Two precision bearings sit on a spindle between a shoulder and this nut, which clamps their inner rings and sets them square.

Requirements, measured back from the clamping face:
- Spindle thread M40 × 1.5, ending 1.5 mm behind the face.
- Inner ring pressed: 40 mm bore, 47 mm outside.
- The nut turns inside a fixed 56 mm bore, whose floor lies 14 mm behind the face.
- Speed to 6000 rpm in both directions, with frequent reversals. It must not loosen.
- Drilling thrust goes past it; it carries the clamping force and the light pull as a cutter is withdrawn.
- The ground thread must survive repeated removal.
- Tightened by a spanner from the side before the spindle enters its housing.
- Grease all round, no coolant.
- 600 are needed a year.

A face that is out of square would bend the spindle and spoil its running. Face and thread are turned in one chucking from 42CrMo4, and the face is then ground square to the thread.

At 52 mm outside, the nut clears the fixed bore by 2 mm all round. Its 10 mm length leaves 4 mm behind it and engages 8.5 mm of thread.

Reversals could work it loose, so two M5 set screws press brass tips onto the spindle's thread. Brass holds without marking the ground flanks. The screws sit opposite each other, at 45° and 225°, which keeps the nut in balance. Four blind holes, 4 mm across and 3 mm deep, lie between them for a pin spanner.

The part in CadQuery (millimetres):

```python
"""Lock nut."""

from math import radians, tan
import cadquery as cq

LOCK_THREAD = 40
LOCK_OD = 52
LOCK_L = 10
LOCK_CHAMFER = 1
LOCK_HOLES, LOCK_HOLE_D, LOCK_HOLE_DEPTH = range(0, 360, 90), 4, 3
GRUB_ANGLES = (45, 225)
GRUB_D = 5


def turned(*outline):
    """A solid of revolution about Z from (diameter, z) corners."""
    return (
        cq.Workplane("XZ")
        .polyline([(d / 2, z) for d, z in outline])
        .close()
        .revolve(360, (0, 0, 0), (0, 1, 0))
    )


def drilled(d, depth):
    """A blind hole down from z = 0, with the drill's point."""
    return turned((0, 0), (d, 0), (d, -depth), (0, -depth - d / 2 / tan(radians(59))))


def radially(tool, d, z, angles):
    """Copies of a tool on a diameter that look outward."""
    outward = tool.rotate((0, 0, 0), (0, 1, 0), 90).translate((d / 2, 0, z))
    return [outward.rotate((0, 0, 0), (0, 0, 1), a) for a in angles]


nut = (
    cq.Workplane("XY")
    .circle(LOCK_OD / 2)
    .extrude(-LOCK_L)
    .faces(">Z")
    .edges()
    .chamfer(LOCK_CHAMFER)
    .faces(">Z")
    .workplane(origin=(0, 0, 0))
    .hole(LOCK_THREAD)
)

lock_hole = drilled(LOCK_HOLE_D, LOCK_HOLE_DEPTH)
for hole in radially(lock_hole, LOCK_OD, -LOCK_L / 2, LOCK_HOLES):
    nut = nut.cut(hole)

grub_hole = cq.Workplane("XY").circle(GRUB_D / 2).extrude(-LOCK_OD / 2)
for hole in radially(grub_hole, LOCK_OD, -LOCK_L / 2, GRUB_ANGLES):
    nut = nut.cut(hole)

result = nut
```
